Behind a robot's tool flange sits a crossed roller bearing, half sunk in a steel housing. We need the part that clamps its outer ring and keeps the grease in.

Datum is the housing's front face, 55 mm across, which can be tapped. The bearing's outer ring is 41 mm across and stands 4.5 mm out of it. A shaft 30 mm across turns in the middle; its seal is 37 mm outside and 4 wide. At 9 mm the turning tool flange begins, 50 mm across, and nothing that stands still may touch it.

A 10 kg tool tilts the bearing with 20 N m, double that in motion, which lifts the ring on one side with about 1 kN. The part is in plain view and gets splashed.

It must press on the bearing and on nothing else. The 41 mm recess is therefore 4.3 mm deep against the ring's 4.5, and the 0.2 mm gap at the housing shows that the ring is clamped. Beyond it a 37 mm bore takes the seal. The gap alone would let splash in and grease out, so a bead of liquid gasket on the housing's face, laid inside the ring of screws, closes it.

The space under the tool flange decides the rest. The nose round the seal is 44 mm across and ends 0.3 mm below the flange. Outside it the face drops to 6.5 mm, so that screw heads can pass beneath the flange. That land is 5.5 mm wide, just the width of an M3 head, which would leave nothing to spare. So I use M2 screws, twelve of them on a 50 mm circle; their heads end 0.5 mm below the flange. Sharing 1 kN, even four of them see only 250 N each.

The cap is turned from C45, which keeps the thin rim stiff, and nickel-plated because it stays bare.

The model, in build123d:

```python
"""Bearing cap. Clamps the crossed rollers' outer ring, and holds the seal.

z runs toward the tool, and the datum, the housing's front face, lies at z = 75.
"""

import math
from dataclasses import dataclass
from build123d import *

ARM_LENGTH = 590
LEAD_IN = 0.5
EDGE_BREAK = 0.3  # on cut edges that a hand meets; castings get it from the chamfer mill, and are drawn without it
SPOT = 2  # depth of a spot face in a casting
GRIP = 0.01
END_FLOAT = 0.3  # between the cap's nose and the tool flange; also beside a bearing that only steadies
SEAM = 1  # between castings that turn on each other
ZERO_PIN = 4  # the pin or key that joins the two sides of an axis at its zero
METRIC = {2: (0.4, 2.4, 3.8, 1.5), 3: (0.5, 3.4, 5.5, 2.5), 4: (0.7, 4.5, 7, 3), 5: (0.8, 5.5, 8.5, 4), 6: (1, 6.6, 10, 5),
          8: (1.25, 9, 13, 6), 10: (1.5, 11, 16, 8), 12: (1.75, 14, 18, 10)}
MOTOR_Y = 18  # faces of motors 2 and 3
JOINT_Y = 90  # middle of the shoulder and elbow seams
ARM_R2 = 110
ARM_R3 = 97
SEAM_R2, SEAM_R3 = 100, 92
ARM_FAR = 162
ARM_WALL = 8
ARM_DRAINS = (90, 135, 180, 225, 270), (90, 135)  # round each hub, where some pose brings it lowest
CAP_R = 78
CAP_TIP_R = 40
CAP_LENGTH = 135
WRIST_R, WRIST_HALF, BARREL_R, BARREL_END = 45, 40, 36, 46
SPLINE_RING_END, HEAD_FLANGE_END, HEAD_CIRCLE, HEAD_BODY, HEAD_SPLIT, HEAD_END, HEAD_OUT_Z = 56, 63, 66, 55, 75, 81.5, 84


def plane(origin, z, x=(1, 0, 0)):
    return Plane(origin=origin, x_dir=x, z_dir=z)


def near(y, x=0, z=0):
    """A plane that faces -y; its sketch coordinates are x and z."""
    return plane((x, y, z), (0, -1, 0))


def far(y, x=0, z=0):
    """A plane that faces +y; its sketch coordinates are x and -z."""
    return plane((x, y, z), (0, 1, 0))


def turned_over(on):
    return plane(on.origin, -on.z_dir, on.x_dir)


def polar(r, angle, centre=(0, 0)):
    return centre[0] + r * math.cos(math.radians(angle)), centre[1] + r * math.sin(math.radians(angle))


def circle_of(d, count, start=0):
    return [polar(d / 2, start + 360 * k / count) for k in range(count)]


def corners_of(w, h, centre=(0, 0)):
    return [(centre[0] + a * w / 2, centre[1] + b * h / 2) for a, b in ((-1, -1), (1, -1), (1, 1), (-1, 1))]


def outline(points, on=Plane.XY):
    """A face through corners (x, y) or (x, y, radius); ("arc", x, y) is a point on an arc between its neighbours."""
    nodes = []
    for k, p in enumerate(points):
        if p[0] == "arc":
            nodes.append((Vector(*p[1:]), True))
        elif len(p) == 3 and p[2]:
            corner = Vector(*p[:2])
            a, b = ((Vector(*q[:2]) - corner).normalized() for q in (points[k - 1], points[(k + 1) % len(points)]))
            half = math.radians(a.get_angle(b)) / 2
            crown = corner + (a + b).normalized() * (p[2] / math.sin(half) - p[2])
            nodes += [(corner + a * (p[2] / math.tan(half)), False), (crown, True), (corner + b * (p[2] / math.tan(half)), False)]
        else:
            nodes.append((Vector(*p[:2]), False))
    edges = []
    for k, (start, on_arc) in enumerate(nodes):
        after, curved = nodes[(k + 1) % len(nodes)]
        if curved:
            edges.append(Edge.make_three_point_arc(start, after, nodes[(k + 2) % len(nodes)][0]))
        elif not on_arc and (after - start).length > 1e-6:
            edges.append(Edge.make_line(start, after))
    face = Face(Wire(edges))
    return on * (face if face.normal_at().Z > 0 else Face(Wire([e.reversed() for e in edges[::-1]])))


def oblong(w, h, r=0, centre=(0, 0), on=Plane.XY):
    return outline([(*p, r) for p in corners_of(w, h, centre)], on)


def spin(profile, on=Plane.XY, mode=Mode.ADD):
    """Revolves corners (r, z) about the plane's normal."""
    revolve(outline(profile, plane(on.origin, -on.y_dir, on.x_dir)), Axis(on.origin, on.z_dir), mode=mode)


@dataclass
class Holes:
    """Like holes that go into the plane "on". A sink (diameter, height) is the counterbore or spot face above it."""
    note: str
    on: Plane
    at: list
    d: float
    depth: float
    kind: str = "drill"  # or "tap", "ream"
    through: bool = False
    sink: tuple = None
    fine: float = None

    @property
    def pitch(self):
        return self.fine or METRIC[self.d][0]

    @property
    def drill(self):
        return round(self.d - self.pitch + 0.01, 1) if self.kind == "tap" else self.d - 0.2 if self.kind == "ream" else self.d

    @property
    def drill_depth(self):
        return self.depth + (0 if self.through or self.kind == "drill" else 3 * self.pitch if self.kind == "tap" else 1)

    def places(self, lift=0):
        return [self.on.location * Pos(*p, lift) for p in self.at]

    def from_behind(self):
        """The same through holes, seen from their other end."""
        return Holes(self.note, turned_over(self.on.offset(-self.depth)), [(x, -y) for x, y in self.at], self.d, self.depth, self.kind, True, fine=self.fine)

    def threads(self):
        return [{"male": False, "d": self.d, "pitch": self.pitch, "from": a.position, "to": b.position}
                for a, b in zip(self.places(), self.places(-self.depth)) if self.kind == "tap"]

    def cutters(self):
        r, core = self.d / 2, self.drill / 2
        top = [(0, self.sink[1]), (self.sink[0] / 2, self.sink[1]), (self.sink[0] / 2, 0), (r, 0)] if self.sink else [(0, 0), (r, 0)]
        point = [(core, -self.depth), (core, -self.drill_depth), (0, -self.drill_depth - 0.6 * core)]
        tool = Solid.revolve(outline(top + [(r, -self.depth)] + ([(0, -self.depth)] if self.through else point), Plane.XZ), 360, Axis.Z)
        return [place * tool for place in self.places()]


@dataclass
class Seat:
    """A stepped bore that goes into the plane "on": steps (diameter, depth), or (diameter, depth, "fit") with a lead-in."""
    note: str
    on: Plane
    steps: list

    def threads(self):
        return []

    def cutters(self):
        profile, mouth = [(0, 0)], 0
        for d, depth, *fit in self.steps:
            profile += [(d / 2 + LEAD_IN, -mouth), (d / 2, -mouth - LEAD_IN)] if fit else [(d / 2, -mouth)]
            profile.append((d / 2, -depth))
            mouth = depth
        return [self.on.location * Solid.revolve(outline(profile + [(0, -mouth)], Plane.XZ), 360, Axis.Z)]


@dataclass
class Slot:
    """A round-ended slot that goes into the plane "on", between two centres on its x."""
    note: str
    on: Plane
    ends: tuple
    width: float
    depth: float

    def places(self, lift=0):
        return [self.on.offset(lift).location]

    def threads(self):
        return []

    def cutters(self):
        a, b = self.ends
        return [Solid.extrude(oblong(abs(b - a) + self.width, self.width, self.width / 2, ((a + b) / 2, 0), self.on), -self.on.z_dir * self.depth)]


def zero_notch(on, r, depth):
    """One half of a mastering keyway, in a rim of radius r on the far side."""
    return Slot("mastering notch", on, (r - 3, r + 3), ZERO_PIN, depth)


def clear(note, on, at, thread, depth, sink=None):
    """Through holes for screws of that thread."""
    return Holes(note, on, at, METRIC[thread][1], depth, through=True, sink=sink)


def machine(*features):
    for feature in features:
        add(feature.cutters(), mode=Mode.SUBTRACT)


def up(z):
    return Plane.XY.offset(z)


def down(z):
    return turned_over(up(z))


@dataclass
class Cycloid:
    """A two-stage cycloidal reducer, 121 to 1, in the frame of its motor."""
    pilot: float
    flange_d: float
    flange_t: float
    circle: float
    screw: int
    body: float
    out_d: float
    out_z: float
    out_circle: float
    out_screw: int
    crank_teeth: int
    face_ring: float  # bore of the O-ring in the carrier's face

    @property
    def case_holes(self):
        return circle_of(self.circle, 12)

    @property
    def out_holes(self):
        return [polar(self.out_circle / 2, group + a) for group in (60, 180, 300) for a in (-26, 0, 26)]

    @property
    def cranks(self):
        return circle_of(PINION_MODULE * (PINION_TEETH + self.crank_teeth), 3)


MAIN_CYCLOID = Cycloid(140, 176, 18, 160, 8, 144, 124, 112, 100, 10, 54, 80)
ELBOW_CYCLOID = Cycloid(118, 146, 14, 133, 6, 120, 105, 106, 84, 8, 45, 66)
CASE_Z = 66
OUT_PILOT = 4
OUT_PLATE = 15
PINION_MODULE = 1
PINION_TEETH = 18
ARM_HUBS = [far(MOTOR_Y), plane((ARM_LENGTH, MOTOR_Y, 0), (0, 1, 0), (-1, 0, 0))]  # the drives of axes 2 and 3, in the arm's frame


@dataclass
class CupSet:
    """A strain-wave component set: its circular spline stands on z = 0, and its cup hangs toward -z."""
    outside: float
    width: float
    circle: float
    pitch_d: float
    depth: float  # to the output face
    boss: tuple  # diameter, thickness
    boss_screws: tuple  # circle, number, thread
    nose: tuple  # the bearing that stands in the boss's bore: it centres the cup, and carries the input shaft's end
    hub: tuple  # bore, diameter and length of the wave generator, whose hub points into the cup

    @property
    def holes(self):
        return circle_of(self.circle, 12, 15)

    @property
    def out_holes(self):
        circle, count, _ = self.boss_screws
        return circle_of(circle, count, 180 / count)

    @property
    def wave(self):
        """The two ends of the wave generator."""
        return self.width - END_FLOAT - self.hub[2], self.width - END_FLOAT


BEND_SET = CupSet(70, 7.5, 62, 50.8, 21.3, (32, 4.3), (24, 8, 5), (8, 16, 5), (9, 20.9, 12.2))  # size 20; the boss's screws hold 94 N m
HEAD_SET = CupSet(60, 6.5, 54, 43.2, 21.4, (27.2, 3.6), (19, 6, 4), (5, 11, 5), (8, 18.8, 11.1))  # size 17; 47 N m
NOSE_SEAT = 3
SEAL_GAP = 0.5
BEND_BEARING, BEND_SEAL = (55, 72, 9), (55, 63, 5)
WRIST_BEARING = (40, 52, 7)
WRIST_SEAL = (40, 47, 4)
WRIST_BORE = 42
WRIST_FLOOR = 18
WRIST_GRIP = 0.03  # on their outer rings, which stay tight as the aluminium warms and grows
BEND_SPLINE_Z = 49.5
BEND_OUT_Y = BEND_SPLINE_Z - BEND_SET.depth
BEND_SEAL_Z, WRIST_SEAL_Z = (WRIST_HALF - bearing[2] - SEAL_GAP for bearing in (BEND_BEARING, WRIST_BEARING))  # their air sides
CARTRIDGE_SPIGOT, CARTRIDGE_FLANGE, CARTRIDGE_CIRCLE, CARTRIDGE_Z = 34, 47, 41, (35, 38)
HEAD_BEARING, HEAD_BEARING_Z, HEAD_SEAL = (25, 41, 8), 71.5, (30, 37, 4)  # crossed rollers, for 63 N m of tilt
HEAD_SHOULDER, HEAD_CAP_CIRCLE, HEAD_CAP_NOSE, CLAMP_GAP = HEAD_BEARING_Z + HEAD_BEARING[2], 50, 44, 0.2
ARM_CLIP = 15
ARM_CLIP_X = 126
ARM_CLIP_Y = 133
ARM_EARTH = (ARM_CLIP_X, -18)


def clip_reach(d):
    """From a P-clip's bundle to its screw."""
    return d / 2 + 5.5


BARREL = plane((0, 0, 0), (-1, 0, 0), (0, 1, 0))  # z runs from the wrist centre to the tool


def carrier_screws(drive, unit, grip=OUT_PLATE, sink=None):
    return clear("carrier screws", drive.offset(unit.out_z + grip), unit.out_holes, unit.out_screw, grip, sink)


CAP_SEATS = [hub.offset(ARM_FAR + 1 - MOTOR_Y) for hub in ARM_HUBS]
CAP_SCREWS = [polar(CAP_R - 5, a) for a in (-145, -75, 75, 145)] + [polar(CAP_TIP_R - 5, a, (CAP_LENGTH, 0)) for a in (-55, 55)]


def hub_seat(hub, unit):
    mouth = JOINT_Y + SEAM / 2 - MOTOR_Y
    heads = CASE_Z + unit.flange_t + unit.screw + 2
    return Seat("carrier seat", turned_over(hub.offset(mouth)),
                [(unit.flange_d + 4, heads - mouth), (unit.body + 4, unit.out_z - OUT_PILOT - mouth), (unit.out_d, unit.out_z - mouth, "fit")])


SUMP = (60, 6)  # the grease pocket in the middle of each hub
UPPER_ARM = {"earth": Holes("earth screw", ARM_HUBS[1].offset(ARM_CLIP_Y - MOTOR_Y), [ARM_EARTH], 5, 8, "tap")}
for name, hub, seat, unit in zip(("shoulder", "elbow"), ARM_HUBS, CAP_SEATS, (MAIN_CYCLOID, ELBOW_CYCLOID)):
    UPPER_ARM[f"{name} seat"] = hub_seat(hub, unit)
    UPPER_ARM[f"{name} carrier"] = carrier_screws(hub, unit)
    UPPER_ARM[f"{name} grease"] = Holes("grease outlet", hub.offset(unit.out_z + OUT_PLATE + SPOT), [(0, 0)], 8, OUT_PLATE + SPOT - SUMP[1], "tap", True, fine=1)
    UPPER_ARM[f"{name} cover"] = Holes("cover screws", seat, CAP_SCREWS, 4, ARM_WALL + 1, "tap", True)
    UPPER_ARM[f"{name} clip"] = Holes("cable clip", hub.offset(ARM_CLIP_Y - MOTOR_Y), [(ARM_CLIP_X, clip_reach(ARM_CLIP))], 5, 8, "tap")
for name, seam in (("shoulder", SEAM_R2), ("elbow", SEAM_R3)):
    UPPER_ARM[f"{name} zero"] = Slot("mastering groove", UPPER_ARM[f"{name} seat"].on, (seam - 6, seam + 16), ZERO_PIN, 3)
for name, hub, r, angles in zip(("shoulder", "elbow"), ARM_HUBS, (ARM_R2, ARM_R3), ARM_DRAINS):
    UPPER_ARM[f"{name} drains"] = Holes("drains", hub.offset(ARM_FAR - MOTOR_Y), [polar(r - ARM_WALL - 3.5, a) for a in angles], 6, ARM_WALL + 4, through=True)
WRIST_BODY = {
    "output seat": Seat("far bearing, seal and nose bearing", far(WRIST_HALF),
                        [(BEND_BEARING[1] - WRIST_GRIP, BEND_BEARING[2], "fit"), (BEND_SEAL[1], WRIST_HALF - BEND_OUT_Y, "fit"),
                         (BEND_SET.nose[1] - GRIP, WRIST_HALF - BEND_OUT_Y + NOSE_SEAT, "fit")]),
    "bearing seat": Seat("near bearing, seal and gear room", near(-WRIST_HALF),
                         [(WRIST_BEARING[1] - WRIST_GRIP, WRIST_BEARING[2], "fit"), (WRIST_SEAL[1], WRIST_HALF - WRIST_SEAL_Z + WRIST_SEAL[2], "fit"),
                          (WRIST_BORE, WRIST_HALF + WRIST_FLOOR)]),
    "cartridge seat": Seat("circular spline and cartridge", BARREL.offset(BARREL_END),
                           [(HEAD_SET.outside, BARREL_END - CARTRIDGE_Z[1], "fit"), (CARTRIDGE_FLANGE + 1, BARREL_END - CARTRIDGE_Z[0]),
                            (CARTRIDGE_SPIGOT, BARREL_END - 5, "fit")]),
    "nose": Holes("datum bore", far(BEND_OUT_Y), [(0, 0)], 12, BEND_OUT_Y - WRIST_FLOOR, "ream", True),  # it lines up the seats of the two sides
    "output": Holes("output screws", far(BEND_OUT_Y), BEND_SET.out_holes, BEND_SET.boss_screws[2], BEND_OUT_Y - WRIST_FLOOR, "tap", True),
    "cartridge": Holes("cartridge screws", BARREL.offset(CARTRIDGE_Z[0]), circle_of(CARTRIDGE_CIRCLE, 4, 45), 3, 8, "tap"),
    "head": Holes("screws of reducer 6", BARREL.offset(BARREL_END), circle_of(HEAD_CIRCLE, 8, 22.5), 3, 8.8, "tap"),
    "grease": Holes("grease port", down(-30), [(-4, -11)], 8, 12, "tap", True, (18, 9), 1),
    "vent": Holes("grease outlet", up(30), [(-4, -11)], 8, 12, "tap", True, (18, 9), 1),
    "zero": zero_notch(plane((0, WRIST_HALF, 0), (0, 1, 0), (-1, 0, 0)), WRIST_R, 3.5),
}
HEAD_HOUSING = {
    "screws": clear("reducer screws", up(HEAD_FLANGE_END), WRIST_BODY["head"].at, 3, HEAD_FLANGE_END - SPLINE_RING_END),
    "cap": Holes("cap screws", up(HEAD_SPLIT), circle_of(HEAD_CAP_CIRCLE, 12), 2, 6.5, "tap"),
    "zero": zero_notch(up(HEAD_FLANGE_END), BARREL_R, 4),  # a stepped key reaches from here to the tool flange's notch
}
BEARING_CAP = {"screws": clear("cap screws", up(HEAD_END), HEAD_HOUSING["cap"].at, 2, HEAD_END - HEAD_SPLIT - CLAMP_GAP)}


def bearing_cap_profile():
    r, seat, seal, low, top = HEAD_BODY / 2, HEAD_BEARING[1] / 2, HEAD_SEAL[1] / 2, HEAD_SPLIT + CLAMP_GAP, HEAD_OUT_Z - END_FLOAT
    return [(seat + LEAD_IN, low), (r - LEAD_IN, low), (r, low + LEAD_IN), (r, HEAD_END - EDGE_BREAK), (r - EDGE_BREAK, HEAD_END),
            (HEAD_CAP_NOSE / 2, HEAD_END), (HEAD_CAP_NOSE / 2, top - EDGE_BREAK), (HEAD_CAP_NOSE / 2 - EDGE_BREAK, top),
            (seal + LEAD_IN, top), (seal, top - LEAD_IN), (seal, HEAD_SHOULDER), (seat, HEAD_SHOULDER), (seat, low + LEAD_IN)]


profile = bearing_cap_profile()
features = BEARING_CAP

with BuildPart() as piece:
    spin(profile)
    machine(*features.values())

result = piece.part
```
